A soft rubber suction cup is buttoned over a metal spigot, and its neck must not spread when the cup is pulled. This part surrounds the neck and stops that.

It lies in a moulded groove, 12.7 mm in diameter and 2 mm high, with 0.2 mm radii in its inner corners. The neck on either side is 14.4 mm in diameter, and nothing should stand out beyond it. The empty neck is folded through this part by hand, then springs out round it. Once the cup is on the spigot, an 11 mm button squeezes the rubber outward; allow 1 MPa over the whole inner face.

It works in factory air with oil mist, up to 80 °C. A new one goes out with every replacement cup, so it has to be very cheap. Quantity: 50,000 a year for new grippers, and spares on top.

Cheapness and quantity favour a plain hoop, injection moulded in PA6 in a simple two-plate tool. Turned metal would be stiffer than the job needs and cost more.

The bore is 12.6 mm, 0.1 mm under the groove, so the rubber grips it and it cannot rattle. The height is 2 mm, to fill the groove. The outside is 14 mm, which leaves it 0.2 mm below the neck all round.

That makes the wall 0.7 mm. At 1 MPa the hoop stress is 1 x 6.3 / 0.7 = 9 MPa, low for PA6. With a modulus of about 1,000 MPa when moist, the radius grows by some 0.06 mm, or 1%. Hold at 80 °C is still to be tested.

Both edges of the bore have a 0.2 mm radius. It matches the groove's corners and spares the rubber when the neck is folded through. The two ends are alike, so it fits either way up.

CAD program (build123d, mm):

```python
"""Ring. Stiff hoop round the cup's neck, where the spigot's button squeezes it: it keeps the neck from spreading."""

from build123d import *

RING_D = 14
RING_H = 2
RING_BORE = 12.6
RING_EDGE_R = 0.2

with BuildPart() as ring:
    with BuildSketch():
        Circle(RING_D / 2)
        Circle(RING_BORE / 2, mode=Mode.SUBTRACT)
    extrude(amount=RING_H)
    fillet(ring.edges().filter_by(GeomType.CIRCLE).group_by(SortBy.RADIUS)[0], RING_EDGE_R)

result = ring.part
```
